Four of these hold up the deck of a benchtop chiller, so 6,000 are needed a year. Each stands between the base and the deck's underside, 334.2 mm above it, and takes an M4 screw from below and another from above on one vertical axis; a quarter of the deck's load, with someone leaning on the housing, is 60 N. One post also carries two pipe clips on M4 screws, 42.1 and 227.1 mm above the base, on a face 13 mm to the left of the axis and 1 mm in front of it, and at another post a fan frame comes within 12 mm of the axis.

With 60 N to carry, strength doesn't set the size; room for screws and stiffness during handling do. An angle of 1.21 mm galvanised steel, with legs of 21 and 19 mm, has a section of 47 mm². At the ends only a 16 mm wide strip of 19 mm² remains, where the compression is about 3 MPa. The deck bears on the tab where its flat begins, 1.8 mm from the strip's middle, and this lever adds about 28 MPa of bending. The sum of 31 MPa is still well below the 140 MPa or so at which even soft sheet steel yields.

At each end a 16 mm wide tab folds over from the longer leg and lies flat on base or deck. A press-in M4 nut in each tab receives its screw, so nobody has to hold a loose nut inside the housing. The shorter leg stops 7 mm past the axis, which keeps it 5 mm clear of the fan frame. The angle's edges stop 4 mm short of both ends, clear of the folds.

The shorter leg is the clip face, 13 mm from the axis. All posts get the two clip holes, though only one uses them: a single blank and one bending program then cover all 6,000.

CAD program (FreeCAD, mm):

```python
"""Post."""

import FreeCAD as App
import Part
from FreeCAD import Vector
from math import cos, radians

UP, LEFT = Vector(0, 0, 1), Vector(-1, 0, 0)
SHEET, PLATE = 1.21, 1.9
DEPTH = 384
FOOT_H = 6
BOTTOM = FOOT_H + PLATE
NUT_HOLE = 5.4
DECK_Y = (31, DEPTH)
DECK = 344
UNDER_DECK = DECK - PLATE
POSTS = [(-210, 125, 0), (-38, 125, 90), (-38, 360, 180), (-210, 360, 270)]  # x, y, turn
TUBE_R = 16
CORE_Y, CORE_Z = DECK_Y[0], 14
FIN = (52, 272)
PASSES = 16
FIN_HOLES = [(FIN[0] / 2 + TUBE_R * cos(radians(30)) * (-1) ** k, FIN[1] - TUBE_R * (k + 1)) for k in range(PASSES)]
TUBES = [(CORE_Y + y, CORE_Z + z) for y, z in FIN_HOLES]
CAPILLARY_Z = 215
CLIP_X, CLIP_Y, CLIP_Z, CLIP_REACH, CLIP_T = POSTS[0][0] - 13, POSTS[0][1] - 1, (TUBES[-1][1], CAPILLARY_Z), 20, 0.8

XY = App.Rotation()
YZ = App.Rotation(Vector(1, 1, 1), 120)


def pierce(shape, d, places, way):
    return shape.cut([Part.makeCylinder(d / 2, 9, place - way * 6, way) for place in places])


def folded(plane, outline, span, t=SHEET, radius=None):
    """Sheet bent along its outer corners, which run anticlockwise in the plane; span is its reach across the plane."""
    outer, radius = [Vector(x, y, span[0]) for x, y in outline], radius or 2 * t
    inward = [UP.cross(b - a).normalize() * t for a, b in zip(outer, outer[1:])]
    inner = [corner + before + after for corner, before, after in zip(outer, [Vector(), *inward], [*inward, Vector()])]
    across = UP * (span[1] - span[0])
    sheet = Part.Face(Part.makePolygon([*outer, *inner[::-1], outer[0]])).extrude(across)
    for corners, r in ((outer, radius), (inner, radius - t)):
        middles = [corner + across * 0.5 for corner in corners[1:-1]]
        bends = [e for e in sheet.Edges if any((e.CenterOfMass - m).Length < 1e-4 for m in middles)]
        sheet = sheet.makeFillet(r, bends)
    return sheet.transformed(App.Placement(Vector(), plane).toMatrix())


height = UNDER_DECK - BOTTOM
part = folded(XY, [(-13, 7), (-13, -12), (8, -12)], (4, height - 4))
part = part.fuse(folded(YZ, [(8, height), (-12, height), (-12, 0), (8, 0)], (-8, 8))).removeSplitter()
part = part.cut(Part.makeCylinder(NUT_HOLE / 2, height))
clips = [Vector(CLIP_X - CLIP_T, CLIP_Y, z + CLIP_REACH) for z in CLIP_Z]
part = pierce(part, NUT_HOLE, [seat - Vector(*POSTS[0][:2], BOTTOM) for seat in clips], LEFT)

result = part
Part.show(result)
```
